We need the block by which a 70 kg welding gun hangs from a robot's flange. Datum: the flange's axis and face, z up, x toward the electrodes.

An insulating disc lies between, down to z = -6, and a spigot on it, 80 mm across, reaches 5 mm further. Six M10 screws on a 125 mm circle, the first on +x, come from below in insulating bushes that need 13 mm holes; they are drawn to only 17 kN. A 10 mm insulating dowel on the same circle, at 30°, enters 10 mm from above. The gun's two side plates bear at y = ±72, each with M8 screws at x = -55 and x = 105, z = -18.5. The transformer begins at z = -55.

The flange can twist the gun with 790 Nm. Spatter and dust are about. Yearly need: 20.

The joint to the flange must hold 790 Nm with lightly drawn screws. Six at 17 kN, friction 0.15 and a radius of 62.5 mm give 956 Nm, so friction carries it and the dowel only sets the angle.

A plain block does the rest. I saw it from aluminium flat bar and bore and drill it on the mill; no casting pattern is worth having for this shape. It measures 210 × 144 × 25 mm. The width is the plates' spacing, and the ends stand 25 mm beyond the side screws.

The thickness of 25 mm leaves 8.5 mm of metal above and below the M8 threads, which are tapped 18 mm deep from both sides. The recess for the spigot is 6 mm deep, 1 mm more than the spigot, so that the disc seats on its face. The screw heads and bushes still clear the transformer. The aluminium needs no coating.

The model, in build123d:

```python
"""Gun head."""

import math
from functools import cache
from typing import NamedTuple
from build123d import *

PITCH = {3: 0.5, 4: 0.7, 5: 0.8, 6: 1, 8: 1.25, 10: 1.5, 12: 1.75, 16: 2, 20: 2.5}
TAP_DRILL = {3: 2.5, 4: 3.3, 5: 4.2, 6: 5, 8: 6.8, 10: 8.5, 12: 10.2, 16: 14, 20: 17.5}
DRILL_POINT = 118
STOCK = 3
LEAD_IN = 1


class Holes(NamedTuple):
    """A pattern of holes. The plane lies on the mouths and its z points out of the metal."""
    at: Plane
    points: list
    d: float
    depth: float
    kind: str = "drill"  # drill, tap or ream
    blind: bool = False
    sink: tuple = None  # counterbore: diameter, depth
    fine: float = 0  # the pitch of a fine thread

    def pitch(self):
        return self.fine or PITCH[self.d]


class Seat(NamedTuple):
    """A machined face of diameter face, cleared for over above it, with steps (diameter, depth) bored into it."""
    at: Plane
    face: float
    steps: tuple = ()
    over: float = STOCK + 2


def circle_of(d, count, start=None):
    start = 180 / count if start is None else start
    return [(d / 2 * math.cos(a), d / 2 * math.sin(a)) for a in (math.radians(start + 360 * k / count) for k in range(count))]


def corners(wide, high, x=0, y=0):
    return [(x + i * wide / 2, y + j * high / 2) for i, j in ((1, 1), (-1, 1), (-1, -1), (1, -1))]


def facing(way, x=0, y=0, z=0):
    """The plane through a point that looks along +X, -Y and so on."""
    sign = 1 if way[0] == "+" else -1
    normal, across = {"X": ((sign, 0, 0), (0, 1, 0)), "Y": ((0, sign, 0), (1, 0, 0)), "Z": ((0, 0, sign), (1, 0, 0))}[way[1]]
    return Plane((x, y, z), x_dir=across, z_dir=normal)


DOWEL = 10
TOOL_FLANGE = (160, 26, 80, 14, 125)  # ISO 9409-1-125-6-M10: outside, thickness, recess, its depth, screw circle
GUN_HALF = 72
INSULATOR = 6
GUN_HEAD = (-80, 130, 25)
GUN_SPIGOT, GUN_CLOCK = 5, 30  # the insulator centres the gun in the flange's recess; the flange's dowel lies so many degrees off the gun's plane
BUSH = (13, 18, 28, 6)  # insulating bush: hole, length, flange, its height
HEAD_POINTS = [(x, -INSULATOR - GUN_HEAD[2] / 2) for x in (-55, 105)]


def turn(profile, at=Plane.XY, mode=Mode.ADD):
    """Revolves (radius, height) corners about the plane's z; a third number rounds that corner."""
    with BuildSketch(Plane(at.origin, x_dir=at.x_dir, z_dir=-at.y_dir)) as section:
        shape(profile)
    revolve(section.sketch, Axis(at.origin, at.z_dir), mode=mode)


def shape(points, mode=Mode.ADD):
    """A sketch region through corners (x, y) or (x, y, radius)."""
    area = sum(a[0] * b[1] - a[1] * b[0] for a, b in zip(points, [*points[1:], points[0]]))
    face = Face(Wire.make_polygon([p[:2] for p in (points if area > 0 else points[::-1])]))
    for x, y, radius in (p for p in points if len(p) > 2 and p[2]):
        face = face.fillet_2d(radius, [face.vertices().sort_by_distance((x, y, 0))[0]])
    add(face, mode=mode)


def prism(points, start, end, at=Plane.XY, mode=Mode.ADD):
    with BuildSketch(at.offset(start)) as section:
        shape(points)
    extrude(section.sketch, end - start, dir=at.z_dir, mode=mode)


def oblong(wide, high, radius=0, x=0, y=0):
    return [(*p, radius) for p in corners(wide, high, x, y)]


def block(x0, x1, y0, y1, z0, z1, radius=0, mode=Mode.ADD):
    prism(oblong(abs(x1 - x0), abs(y1 - y0), radius, (x0 + x1) / 2, (y0 + y1) / 2), z0, z1, mode=mode)


def drilled_depth(holes):
    """How deep the full diameter of the drill goes in a blind hole."""
    return holes.depth + (3 * holes.pitch() if holes.kind == "tap" else 1 if holes.kind == "ream" else 0)


def drilled_size(holes):
    return (holes.d - holes.fine if holes.fine else TAP_DRILL[holes.d]) if holes.kind == "tap" else holes.d - 0.2 if holes.kind == "ream" else holes.d


def drill(*patterns):
    for holes in patterns:
        r, top = holes.d / 2, -holes.sink[1] if holes.sink else 0
        profile = [(0, 0)] + ([(holes.sink[0] / 2, 0), (holes.sink[0] / 2, top)] if holes.sink else []) + [(r, top), (r, -holes.depth)]
        if holes.blind:
            core, floor = drilled_size(holes) / 2 if holes.kind == "tap" else r, -drilled_depth(holes)
            profile = profile[:-1] + [(r, -holes.depth), (core, -holes.depth)] * (holes.kind == "tap") + [(core, floor), (0, floor - core / math.tan(math.radians(DRILL_POINT / 2)))]
        else:
            profile += [(0, -holes.depth)]
        with BuildPart() as bit:
            turn(profile)
        add([holes.at.location * Pos(x, y) * bit.part for x, y in holes.points], mode=Mode.SUBTRACT)


def bore(*seats):
    for seat in seats:
        mouth = seat.face / 2 or seat.steps[0][0] / 2 + LEAD_IN
        profile, level = [(0, seat.over), (mouth, seat.over)] + [(mouth, 0)] * bool(seat.face), 0
        for k, (d, depth) in enumerate(seat.steps):
            profile += ([(d / 2 + LEAD_IN, 0), (d / 2, -LEAD_IN)] if k == 0 else [(d / 2, level)]) + [(d / 2, -depth)]
            level = -depth
        turn(profile + [(0, level)], seat.at, Mode.SUBTRACT)


GUN_POINTS = circle_of(TOOL_FLANGE[4], 6, 0)
GUN_DOWEL_AT = circle_of(TOOL_FLANGE[4], 1, GUN_CLOCK)
GUN_HEAD_BOX = (GUN_HEAD[0], GUN_HEAD[1], -GUN_HALF, GUN_HALF, -INSULATOR - GUN_HEAD[2], -INSULATOR)
GUN_HEAD_SEAT = Seat(facing("+Z", z=-INSULATOR), 0, ((TOOL_FLANGE[2], GUN_SPIGOT + 1),))
GUN_HEAD_HOLES = [Holes(GUN_HEAD_SEAT.at, GUN_POINTS, BUSH[0], GUN_HEAD[2]), Holes(GUN_HEAD_SEAT.at, GUN_DOWEL_AT, DOWEL, 10, "ream", True)]


def side_holes(points, size, depth, half=GUN_HALF):
    return [Holes(facing(way, y=side * half), [(x, -side * z) for x, z in points], size, depth, "tap", True) for way, side in (("-Y", -1), ("+Y", 1))]


GUN_HEAD_SIDES = side_holes(HEAD_POINTS, 8, 18)


def milled(box, holes, seats=()):
    with BuildPart() as piece:
        block(*box)
        bore(*seats)
        drill(*holes)
    return piece.part


@cache
def make_gun_head():
    return milled(GUN_HEAD_BOX, GUN_HEAD_HOLES + GUN_HEAD_SIDES, [GUN_HEAD_SEAT])


result = make_gun_head()
```
